Heaters and current transformers in an outdoor switchgear house are wired from instruments at its far end. We need the tray that carries these wires along the floor. Measure x from the house's near end and y from its front; the house is 5758 mm long.

- Run: centred on y = 257, reaching at least from x = 150 to x = 5600. Wires leave at both ends and upward in each bay.
- Six partitions stand across it, the first at x = 709, then every 914. Each has an opening 64 wide and 42 high above the floor.
- Five lids, with skirts 60.5 apart inside, close it in the feeder bays. One M6 screw holds each from the front, 28 above the floor, at x = 1137 and every 914 beyond.
- The bundle is to be tied at least every 460 mm.

The load is only the wires' weight. Nights are damp, and summers reach 40 °C. We build 40 a year.

The tray must pass six partitions in one line, hold a tied bundle and take five lids. A stock steel channel, 60 × 40 × 3 mm, does this with only sawing, drilling and tapping, which suits 40 a year. It lies on its back, open upward, so wires can be laid in from above and led out anywhere. In the partitions' openings it has 2 mm of room at each side and above.

One length of 5484 mm runs from x = 137 to x = 5621, so there is no joint with an edge for the wires to rub on.

Twelve pairs of 7 mm holes in the rear wall, 457 mm apart, take the cable ties. Each pair leaves an 8 mm bridge of steel, and the tie goes round it. The front wall has five M6 threads for the lids. Its 3 mm give three turns of thread, enough for a light lid without a nut. The channel is welded to the floor and painted with it.

The model, in FreeCAD:

```python
"""Wireway. Lies on its back, about its near end; a cable tie goes through each pair of holes."""

import FreeCAD as App
import Part
from FreeCAD import Vector

SWITCH_BAY, BAY, METER_BAY, FEEDERS = 680, 914, 508, 5
BAY_LINES = [SWITCH_BAY + BAY * i for i in range(FEEDERS + 1)]
BAY_X = [x + BAY / 2 for x in BAY_LINES[:-1]]
LENGTH = BAY_LINES[-1] + METER_BAY
DUCT_W = 60
DUCT_H = 40
DUCT_WALL = 3
DUCT_L = (FEEDERS + 1) * BAY
DUCT_END = (LENGTH - DUCT_L) / 2
LID_SCREW = 12
LID_THREAD = 6
TIE_BAR = 8
TIE_HOLE = 7
DUCT_TIE_X, DUCT_TIE_Z = [BAY / 2 * (k + 0.5) for k in range(2 * DUCT_L // BAY)], 22
Y = Vector(0, 1, 0)


def block(xs, ys, zs):
    size = [abs(b - a) for a, b in (xs, ys, zs)]
    return Part.makeBox(*size, Vector(min(xs), min(ys), min(zs)))


def holes(d, points, way, depth):
    return [Part.makeCylinder(d / 2, depth, Vector(*p), way) for p in points]


half = DUCT_W / 2
duct = block((0, DUCT_L), (-half, half), (0, DUCT_H))
duct = duct.cut(block((0, DUCT_L), (DUCT_WALL - half, half - DUCT_WALL), (DUCT_WALL, DUCT_H)))
duct = duct.cut(holes(TIE_HOLE, [(x, half, DUCT_TIE_Z + s * (TIE_BAR + TIE_HOLE) / 2) for x in DUCT_TIE_X for s in (-1, 1)], -Y, DUCT_WALL))
duct = duct.cut(holes(LID_THREAD, [(x - DUCT_END, -half, DUCT_H - LID_SCREW) for x in BAY_X], Y, DUCT_WALL))

result = duct
Part.show(result)
```
